60,000 small gears a year, two in each pool-cleaning robot. Each turns one front brush from a ring gear inside the wheel.

Datum: the shoulder at the end of the brush's journal, on the brush's axis; distances run outward. From the shoulder a hexagon, 17 mm across flats, stands out 9.5 mm and tapers by 0.6°. It has a hole for a 3.5 mm thread-forming screw with a pan head 6.6 mm across and 2.9 mm high.

The ring gear has 56 teeth, module 2, 20°, cut for a mating profile shift of 0.2. Its axis is 42 mm away, and its teeth run from 0.5 to 17 mm. At 17 mm the wheel's spokes pass. Inboard, a fixed tube ends 1 mm behind the shoulder.

The gear turns at about 110 rpm, both ways, in water with sand and no grease. If the brush jams, 1.5 N m reaches it.

The centre distance fixes the tooth count: 56 − 42 = 14 teeth at module 2. It runs wet and without grease, so it is moulded in acetal, which slides well and takes up little water.

At 1.5 N m the tooth force is 1.5/0.014 = 107 N. With teeth 12.5 mm wide and a form factor of 0.28, that is 107/(12.5 × 2 × 0.28) = 15 MPa, well within acetal's strength. The teeth are thinned for backlash, so that sand does not lock the mesh.

A tapered hexagonal socket with 0.1 mm of play carries the torque, and the screw only holds the gear on. At the hexagon's corners 2.1 mm remains to the tooth roots.

The screw bears on a 2.5 mm floor at the bottom of a recess. Its head is partly sunk and ends 14.9 mm from the shoulder, 2.1 mm clear of the passing spokes.

CAD program (CadQuery, mm):

```python
"""Brush gear, on the brush's axis. z runs outward from the robot's middle plane, so the journal's shoulder is at z = 163."""

import math
import cadquery as cq

DRAFT = 0.6
MEDIUM = 3.5
MODULE, SHIFT, BACKLASH = 2, 0.2, 0.35
BRUSH_TEETH = 14
GEAR_X = 164
GEAR_W = 12.5
HEX_END = 172.5
HEX_SEAT = HEX_END + 2.5
HEX = 17


def tan(degrees):
    return math.tan(math.radians(degrees))


def polar(r, degrees):
    return r * math.cos(math.radians(degrees)), r * math.sin(math.radians(degrees))


def level(z):
    """A workplane at a height: sketches in x, y."""
    return cq.Workplane("XY", origin=(0, 0, z))


def hexagon(across):
    return [polar(across / math.sqrt(3), a) for a in range(0, 360, 60)]


def gear(z, teeth, width, draft):
    """An involute spur gear with a tooth on +x. It narrows by the draft from z."""
    pitch, pressure = MODULE * teeth / 2, math.radians(20)
    base, involute = pitch * math.cos(pressure), lambda a: math.tan(a) - a
    root, tip = (pitch + MODULE * (SHIFT + k) for k in (-1.2, 1))
    thick = MODULE * (math.pi / 2 + 2 * SHIFT * math.tan(pressure)) - BACKLASH / 2

    def section(plane, less):
        radii = [root - less + (tip - root) * k / 4 for k in range(5)]
        half = [math.degrees(thick / (2 * pitch) + involute(pressure) - involute(math.acos(min(base / r, 1))) - less / base) for r in radii]
        for k in range(teeth):
            middle = 360 * k / teeth
            rise = [polar(r, middle - h) for r, h in zip(radii, half)]
            fall = [polar(r, middle + h) for r, h in zip(radii, half)][::-1]
            plane = plane.lineTo(*rise[0]) if k else plane.moveTo(*rise[0])
            plane = plane.spline(rise[1:], includeCurrent=True).lineTo(*fall[0]).spline(fall[1:], includeCurrent=True)
        return plane.close()

    near = section(level(z), 0)
    return section(near.workplane(offset=width), width * tan(draft)).loft(ruled=True)


def make_brush_gear():
    hex_end = level(GEAR_X - 1).polyline(hexagon(HEX + 0.1)).close().extrude(HEX_END - GEAR_X + 1, taper=DRAFT)
    clearance = level(HEX_END).circle((MEDIUM + 0.4) / 2).extrude(3)
    seat = cq.Workplane(obj=cq.Solid.makeCone(10, 10 + 3 * tan(3), 3, cq.Vector(0, 0, HEX_SEAT), cq.Vector(0, 0, 1)))
    wheel = gear(GEAR_X, BRUSH_TEETH, GEAR_W, DRAFT)
    return wheel.cut(hex_end).cut(clearance).cut(seat)  # its screw's head is sunk, clear of the wheel's spokes


result = make_brush_gear()
```
